Cartons of up to 20 kg roll along a conveyor at 0.5 m/s and must come to rest against a straight edge at its end, square and ready to be picked from above. The side frames' top flanges are the datum: each offers an M8 screw hole 300 mm from the conveyor's middle, and the conveyor is 640 mm wide. The rollers' tops lie 10 mm above these flanges. The stopping face should stand 20 mm upstream of the screws. A photo-eye with an M8 stud is fixed in the middle on the same line as the screws, and looks upstream from 44 mm above the flanges. A carton's blow comes to about 500 N. Forty a year.

The stop needs one leg to lie on the flanges and one to meet the cartons, so a standard S235 angle, 35 × 35 × 4 mm, does the job after sawing and drilling. At 640 mm it spans the conveyor's full width.

The upright leg rises 25 mm above the rollers, enough to catch a carton's lower edge. It also stays 9 mm below the photo-eye's axis, so the eye looks over it.

Three 9 mm holes on one line, 20 mm behind the stopping face, take the two fixing screws and the eye's stud. No separate bracket is needed, and the eye keeps its place relative to the face. The middle hole is the weakest section: 500 N × 600 mm / 4 on about 820 mm³ gives 91 MPa, well below the steel's 235 MPa. The 820 mm³ allows for the angle's bending askew, as it is free between its end screws. Paint protects it.

CAD program (CadQuery, mm):

```python
"""Carton stop."""

import cadquery as cq

CLEAR = {4: 4.5, 5: 5.5, 6: 6.6, 8: 9, 10: 11, 12: 13.5, 16: 18, 20: 24}
CONVEYOR = dict(leg_x=300)
END_STOP = dict(w=35, h=35, t=4, l=640, hole=20)


def row(pitch, number, middle=0):
    return [middle + pitch * (k - (number - 1) / 2) for k in range(number)]


def angle_section(size, plane):
    w, h, t = size["w"], size["h"], size["t"]
    return cq.Workplane(plane).polyline([(0, 0), (w, 0), (w, t), (t, t), (t, h), (0, h)]).close()


stop = (
    angle_section(END_STOP, "YZ")
    .extrude(END_STOP["l"] / 2, both=True)
    .copyWorkplane(cq.Workplane("XY"))
    .pushPoints([(x, END_STOP["hole"]) for x in row(CONVEYOR["leg_x"], 3)])
    .circle(CLEAR[8] / 2)
    .cutBlind(END_STOP["t"])
)

result = stop
```
